Twelve teeth form the stator of a servo motor, and each is a 68 mm stack of this sheet, closed by one special sheet. The sheet carries flux at 270 Hz, and its tooth holds a coil of 56 turns of 0.71 mm wire, wound tightly before the teeth meet.

Dimensions are radii from the motor's axis, along the tooth's centreline. The rotor's outside is at 22.5. The closed ring is shrunk into an 80 M7 housing and must measure 80.1 mm across. A 3 mm pin in the housing reaches in to 38.5 on one tooth's centreline; every tooth is alike. A plastic insulator on each end of the stack has a coil space from 24.6 to 34.5, fits a tooth 7 mm wide, and locates with a 2.8 × 1.0 mm peg at 32.5.

The ring gives 16 N m at peak. One motor takes 1,620 of these sheets, so we need 16.2 million a year.

At 16 million sheets a year only a progressive die makes sense, and it should deliver finished stacks. I use 0.5 mm M400-50A, thin enough for 270 Hz at this price. Two dimples, 1.5 mm across and 0.3 mm high, lock each sheet into the next.

The sheet covers 30 degrees of the ring, so its coil is wound with both flanks open. The tooth is 7 mm wide. Its shoe widens to 10 mm, which leaves about 2 mm between neighbours at the 46 mm bore. The yoke is 5.4 mm deep beside the tooth and narrows toward the seams.

A small tongue on one side and a matching groove on the other align the ring at a radius of 37.6 mm. Half a notch at each outer corner makes room for a weld seam below the 80.1 mm surface.

The keyway is 3.2 mm wide with its floor at 38.3 mm, so the pin clears it by 0.2 mm. It also holds the stack during winding. A 3 × 1.2 mm hole takes the insulator's peg.

CAD program (FreeCAD, mm):

```python
"""Stator lamination."""

import math
import FreeCAD as App
import Part
from FreeCAD import Vector

PILOT_D = 80
PIN_D = 3
SHEET, LOCK_D, LOCK_H = 0.5, 1.5, 0.3
TEETH = 12
SHRINK = 0.1
STATOR_D, STATOR_BORE, YOKE_AT, TOOTH_W = PILOT_D + SHRINK, 46, 34.5, 7
SHOE_AT, SHOE_W, SHOE_TIP = 24.6, 10, 23.5
TONGUE_AT, TONGUE_R, WELD_NOTCH_R, KEYWAY_FLOOR, TOOTH_LOCKS = 37.6, 0.9, 0.6, 38.3, [(36.2, 0), (27.5, 0)]
PEG_AT = 32.5
PEG_L = 3
PEG_W = 1.2


def polar(radius, angle):
    return Vector(radius * math.cos(math.radians(angle)), radius * math.sin(math.radians(angle)), 0)


def lean(length, draft):
    return length * math.tan(math.radians(draft))


def polygon_prism(centre, radius, sides, rotation):
    points = [centre + polar(radius, rotation + 360 * i / sides) for i in range(sides)]
    return Part.Face(Part.makePolygon(points + points[:1])).extrude(Vector(0, 0, SHEET))


def tooth_sheet():
    """Tongue and groove join it to its neighbours, and the seam's weld lies in a notch. The keyway holds it for winding, and takes the housing's pin."""
    half = 180 / TEETH
    shoe = math.sqrt((STATOR_BORE / 2) ** 2 - (SHOE_W / 2) ** 2)
    upper, lower = [
        Part.makePolygon([polar(STATOR_D / 2, j * half), Vector(YOKE_AT, j * lean(YOKE_AT, half), 0),
                          Vector(YOKE_AT, j * TOOTH_W / 2, 0), Vector(SHOE_AT, j * TOOTH_W / 2, 0),
                          Vector(SHOE_TIP, j * SHOE_W / 2, 0), Vector(shoe, j * SHOE_W / 2, 0)])
        for j in (1, -1)
    ]
    rim = Part.Arc(polar(STATOR_D / 2, -half), Vector(STATOR_D / 2, 0, 0), polar(STATOR_D / 2, half)).toShape()
    bore = Part.Arc(Vector(shoe, SHOE_W / 2, 0), Vector(STATOR_BORE / 2, 0, 0), Vector(shoe, -SHOE_W / 2, 0)).toShape()
    edges = [rim] + upper.Edges + [bore] + lower.Edges[::-1]
    outline = Part.Wire(Part.sortEdges(edges)[0])
    sheet = Part.Face(outline).extrude(Vector(0, 0, SHEET))

    tongue, groove = [polygon_prism(polar(TONGUE_AT, j * half), TONGUE_R, 6, j * half) for j in (1, -1)]
    sheet = sheet.fuse(tongue).removeSplitter().cut(groove)
    for j in (1, -1):
        sheet = sheet.cut(polygon_prism(polar(STATOR_D / 2, j * half), WELD_NOTCH_R, 4, j * half))

    keyway_w = PIN_D + 0.2
    sheet = sheet.cut(Part.makeBox(PIN_D, keyway_w, SHEET, Vector(KEYWAY_FLOOR, -keyway_w / 2, 0)))
    # for the insulator's peg
    return sheet.cut(Part.makeBox(PEG_L, PEG_W, SHEET, Vector(PEG_AT - PEG_L / 2, -PEG_W / 2, 0)))


lamination = tooth_sheet()
for x, y in TOOTH_LOCKS:
    lamination = lamination.cut(Part.makeCylinder(LOCK_D / 2, LOCK_H, Vector(x, y, 0)))
    lamination = lamination.fuse(Part.makeCylinder(LOCK_D / 2, LOCK_H, Vector(x, y, SHEET)))

result = lamination.removeSplitter()
Part.show(result)
```
